- Carries a survey boat's electronics, wired on the bench and lowered in through the hatch as one unit. Three a year.
- Datum: the hatch's centre.
- Hatch opening: 524 mm across, 306 mm fore and aft.
- A battery 115 mm wide must pass on each side of the tray, with at least 8 mm to spare on each side of it.
- Rests on four rubber mounts with M4 studs at x = ±120, y = ±122.
- The echo sounder's lead rises on the centre through a rubber grommet made for a 35 mm hole in 1.5 mm sheet.
- Units weigh about 1.8 kg. The wiring plan sets 18 fixing points for M4 and 8 for M3, reached from above only; the wires need tying down.
- Shocks of 5 g in handling. Dry, with some condensation.

The batteries set the width. Each needs a lane of 132 mm, so 524 − 264 leaves 260 mm. At 290 mm long the tray passes the opening with 8 mm at each end.

The grommet calls for 1.5 mm sheet, and I check that it is strong enough. At 5 g the units weigh 88 N; spread over the 244 mm between mounts, that is 2,700 / 80 = 34 MPa beside the grommet's hole, far below what 5052-H32 bears. The two cross edges are bent up 14 mm, which stiffens them between the mounts. The sides stay flat, so nothing stands up into the lanes.

Everything is cut by laser in one go: 5.4 mm holes for M4 clinch nuts and 4.2 mm holes for M3 standoffs, so no loose nut is needed below. Three pairs of slots, 35 × 6 mm, take the cable ties. Single slots can't hold the wires: a tie that goes down through one has no free hole beside it to come up by. So each slot has a twin 11 mm farther out, at x = ±61 and x = 47, which leaves a 5 mm bridge for the tie to go round. The tray is anodised against condensation.

The part in build123d (millimetres):

```python
"""Equipment tray."""

from build123d import *

SIDES = (1, -1)  # port, starboard
CLEAR = {3: 3.4, 4: 4.5, 5: 5.5, 6: 6.6}  # clearance holes, ISO 273
OPENING_W = 524
SHEET, BEND_R = 1.5, 1.5
LANE_W = 132
MOUNT_X = 120
MOUNT_Y = 122
TRAY_W = OPENING_W - 2 * LANE_W
TRAY_L = 290
TRAY_FLANGE = 14
TRAY_R = 6
TRAY_MOUTH = 35
CLINCH_HOLE = 5.4
STANDOFF_HOLE = 4.2
EAR = 12
MOUNT_SPOTS = [(s * MOUNT_X, k * MOUNT_Y) for s in SIDES for k in (-1, 1)]
FINDER_SHIFT = 25  # to starboard; its sonar plug stays at x = 0, where the echo sounder's lead rises
UNITS = {
    "Fuse holder": ([(116, 74), (-116, 74)], (24, 52, 20), {"in": (0, 17), "out": (0, -17)}),
    "Current sensor": ([(54, 50)], (56, 26, 18), {"in": (19, 0), "out": (-19, 0), "signal": (0, -5)}),
    "Contactor": ([(0, 92)], (46, 46, 40), {"in": (13, 8), "out": (-13, 8), "coil": (0, -14), "tap": (13, -6)}),
    "Fuse block": ([(-48, 50)], (76, 30, 20), {"starboard": (-30, 0), "in": (-15, 0), "port": (30, 0)}),
    "Board fuse": ([(60, 0)], (16, 40, 18), {"in": (0, 12), "out": (0, -12)}),
    "Terminal strip": ([(0, 130)], (90, 22, 20), {k: (15 * (k - 2.5), 0) for k in range(6)}),
    "Speed controller": ([(82, 108), (-82, 108)], (34, 60, 14), {"plus": (-9, -22), "minus": (9, -22), "signal": (0, -6), "motor": (0, 21)}),
    "Converter": ([(98, -62)], (60, 44, 22), {"in": (15, 12), "out": (-15, 12)}),
    "Fish finder": ([(-FINDER_SHIFT, -66)], (156, 44, 8), {}),
    "Autopilot": ([(-5, -118)], (82, 44, 16), {"board": (-32, 12), "radio": (-32, -12), "modem": (-12, 12), "gnss": (32, -12), "logger": (32, 12), "port leak": (12, -12), "starboard leak": (-12, -12)}),
    "Logger": ([(75, -118)], (70, 36, 16), {"autopilot": (-24, 9), "sounder": (0, 9), "power": (22, 9), "camera": (6, -9)}),
    "Modem": ([(-65, -118)], (30, 48, 14), {"data": (0, -15), "aerial": (0, 15)}),
    "Radio receiver": ([(-97, -118)], (26, 40, 12), {"data": (0, -12)}),
}
SCREWED = {"Fuse holder": (0, 1), "Current sensor": (1, 0), "Contactor": (1, 0), "Fuse block": (1, 0), "Board fuse": (0, 1), "Terminal strip": (1, 0),
           "Converter": (0, 1), "Fish finder": (1, 0)}  # way of the two ears
BOARD_AT = (-76, -5)
BOARD_HOLES = (90, 60)
GNSS_AT = (102, 2)
GNSS_HOLES = 36


def grid(width, length):
    return [(x * width / 2, y * length / 2) for x in (-1, 1) for y in (-1, 1)]


def ears(name):
    """The two screw holes of a unit, from its middle."""
    (w, l, _), (u, v) = UNITS[name][1], SCREWED[name]
    return [(s * u * (w + EAR) / 2, s * v * (l + EAR) / 2) for s in SIDES]


UNIT_SCREWS = [(x + u, y + v) for name in SCREWED for x, y in UNITS[name][0] for u, v in ears(name)]
STANDOFF_SPOTS = [(x + u, y + v) for (x, y), holes in ((BOARD_AT, BOARD_HOLES), (GNSS_AT, (GNSS_HOLES, GNSS_HOLES))) for u, v in grid(*holes)]


def span(y0, y1, z0, z1):
    """A rectangle between two stations and two heights."""
    return Face(Wire.make_polygon([(min(y0, y1), z0), (max(y0, y1), z0), (max(y0, y1), z1), (min(y0, y1), z1)]))


def flange_section(half, height):
    """A bent-up edge whose outside lies at half, with the bend that joins it to the base."""
    heel = BEND_R + SHEET
    with BuildSketch() as section:
        with Locations((half - heel, heel)):
            Circle(heel)
            Circle(BEND_R, mode=Mode.SUBTRACT)
        add(span(half - heel, half, 0, heel), mode=Mode.INTERSECT)
        add(span(half - SHEET, half, heel, height))
        mirror(about=Plane.YZ)
    return section.sketch


TRAY_SLOTS = [(-50, 92), (-61, 92), (50, 92), (61, 92), (36, 0), (47, 0)]  # in pairs: a harness tie goes round the bridge between two


def tray_base():
    with BuildSketch() as base:
        Rectangle(TRAY_W, TRAY_L - 2 * (BEND_R + SHEET))
        Circle(TRAY_MOUTH / 2, mode=Mode.SUBTRACT)
        for spots, d in ((MOUNT_SPOTS, CLEAR[4]), (UNIT_SCREWS, CLINCH_HOLE), (STANDOFF_SPOTS, STANDOFF_HOLE)):
            with Locations(*spots):
                Circle(d / 2, mode=Mode.SUBTRACT)
        with Locations(*TRAY_SLOTS):
            SlotOverall(TRAY_MOUTH, TRAY_R, rotation=90, mode=Mode.SUBTRACT)
    return base.sketch


with BuildPart() as tray:
    extrude(tray_base(), SHEET, dir=(0, 0, 1))
    with BuildSketch(Plane.YZ):
        add(flange_section(TRAY_L / 2, TRAY_FLANGE))
    extrude(amount=TRAY_W / 2, both=True)

result = tray.part
```
